- Keeps a small roller in the underside of a robot's mop tank. The roller touches the floor only at sills.
- Datum: the roller's axis, which lies across the robot; z up.
- Roller: 12 mm in diameter, 10 mm wide, with 3 mm stubs to 8 mm either side of the middle. It must turn freely.
- Tank base: ABS, with a pocket 15 mm fore and aft by 18 mm across, from z 1.65 down to the tank's underside at z −2.5. The pocket's roof takes upward loads on the stubs; a well in it, 13.3 mm fore and aft by 10.9 mm across and up to z 6.8, clears the top of the roller.
- The floor is at z −6.5; keep 2 mm clear of it.
- Loads: the roller's own weight, and a few newtons of drag along the floor.
- Wet; never opened after assembly.
- 100,000 a year.

Upward loads go into the tank, so this piece only has to hold the roller in and take its drag. A small ABS frame is enough, and being the same plastic as the tank it can be cemented in, with no screws to rust.

- The frame is 14.9 × 17.9 mm, leaving 0.05 mm a side for cement. Its upper edge is bevelled to enter the pocket.
- The roller passes through a 12.5 × 10.5 mm window.
- Grooves 3.2 mm wide, open at the top, hold the 3 mm stubs. Their floors lie 0.1 mm below the stubs, with 1.7 mm of plastic underneath.
- The grooves run out through both ends, where the pocket's walls close them.
- The underside is at z −3.3, or 3.2 mm above the floor.

With the tank upside down, the roller is laid into the pocket and the cradle is set over it. Window and grooves both open upward, so the mould needs no slides.

CAD program (CadQuery, mm):

```python
"""Roller cradle. Cemented into the tank's base, it shuts the roller's stubs in. The roller's axis lies at x = 158.5, z = 6.5, and the floor at z = 0."""

import math
import cadquery as cq

TANK_Z = 4
TAIL_X, TAIL_D, TAIL_W = 158.5, 12, 10
TAIL_Z = 6.5  # the roller stands clear of the floor, and carries the tank only over sills


def cradle_plan(out):
    return (
        cq.Sketch()
        .rect(TAIL_D + 3 + 2 * out, TAIL_W + 8 + 2 * out)
        .vertices()
        .fillet(1 + out)
    )


def level(z):
    return cq.Workplane("XY", origin=(TAIL_X, 0, z))


def pocket(length, width, z0, z1, lean):
    """A pocket of length x width at its floor z0, opening by the lean up to z1."""
    grow = 2 * (z1 - z0) * math.tan(math.radians(lean))
    return level(z1).rect(length + grow, width + grow).extrude(z0 - z1, taper=lean)


axle = TAIL_Z
plan = cradle_plan(-0.05)

body = level(axle - 1.6).placeSketch(plan).extrude(2.95)
rim = level(axle + 1.35).placeSketch(plan).extrude(0.3, taper=30)
foot = level(axle - 1.6).placeSketch(plan).extrude(TANK_Z - 0.8 - (axle - 1.6), taper=2)

result = (
    body.union(rim)
    .union(foot)
    .cut(pocket(TAIL_D + 0.5, TAIL_W + 0.5, TANK_Z - 1, axle + 2, 1))
    .cut(pocket(3.2, TAIL_W + 10, axle - 1.6, axle + 2, 1))
)
```
